- A lever that presses an oven door shut at its middle, and carries it when open.
- Datum: the upright hinge axis at the left, and the door's mid-height.
- Hinge: 7.92 pins in two ears, whose inner faces are 158.5 above and below the middle.
- Door: hangs on 7.92 pins, 200 from the hinge axis. Its lugs reach 146 above and below the middle.
- Washers of 1.5 mm carry the weight at both places.
- Clamp: a bolt 400 from the hinge axis pulls inwards at mid-height. It acts on a slotted fork, 34 high, whose flat end joins this part 387 from the axis.
- The door's face lies 24 behind the pin axes; the door must swivel 3° each way. It is 340 wide.
- A window 200 square in the middle stays in view.
- Load: 2 kN at the bolt, 4 kN at the door, without yielding.
- 400 a year.

The window rules out a bar across the middle, so two arms run above and below it and join at the clamp end. One S355 bar, bent to a U, makes all three sides without welded corners.

Ears and lugs leave 12.5 mm for each arm. Less a washer and 1.5 of play, a 9.5 mm bar fits. Its other side, 22.2, lies in the direction of the load. Each arm carries 2 kN in the middle of 400 mm: 200,000 N mm. At the pin hole that is 200,000 / 748 = 267 MPa, 0.75 of yield. A 19 mm bar would reach 377 MPa and yield.

The arm's rear face stays 13 mm off the door, which allows 4.3° of swivel. The bends have a 16 mm radius on the centre line, too tight for cold S355, so the bar is bent hot. The 8 mm pin holes are reamed after bending, so that upper and lower ones line up. Paint follows welding of the fork, with the pin holes plugged: the pins have only 0.08 mm of play, which a coat of 0.04 on the wall would fill.

The part in CadQuery (millimetres):

```python
"""Yoke. The origin is on the door's pin axis at mid-height, 200 to the right of the hinge axis; X points right, Y to the rear, Z up."""

import cadquery as cq

PIVOT_X = 200
YOKE_W, YOKE_T, YOKE_HALF, YOKE_X, YOKE_R, YOKE_TAIL = 22.225, 9.525, 157, 187, 16, 11
PIN_HOLE = 8

tail = -PIVOT_X - YOKE_TAIL

# YOKE_R is the bend radius of the bar's middle line
inside = (
    cq.Workplane("XY")
    .box(YOKE_X - YOKE_T - tail, YOKE_W, 2 * (YOKE_HALF - YOKE_T), centered=(False, True, True))
    .translate((tail, 0, 0))
    .edges("|Y and >X")
    .fillet(YOKE_R - YOKE_T / 2)
)
pin_holes = (
    cq.Workplane("XY")
    .pushPoints([(0, 0), (-PIVOT_X, 0)])
    .circle(PIN_HOLE / 2)
    .extrude(YOKE_HALF + 1, both=True)
)
yoke = (
    cq.Workplane("XY")
    .box(YOKE_X - tail, YOKE_W, 2 * YOKE_HALF, centered=(False, True, True))
    .translate((tail, 0, 0))
    .edges("|Y and >X")
    .fillet(YOKE_R + YOKE_T / 2)
    .cut(inside)
    .cut(pin_holes)
)

result = yoke
```
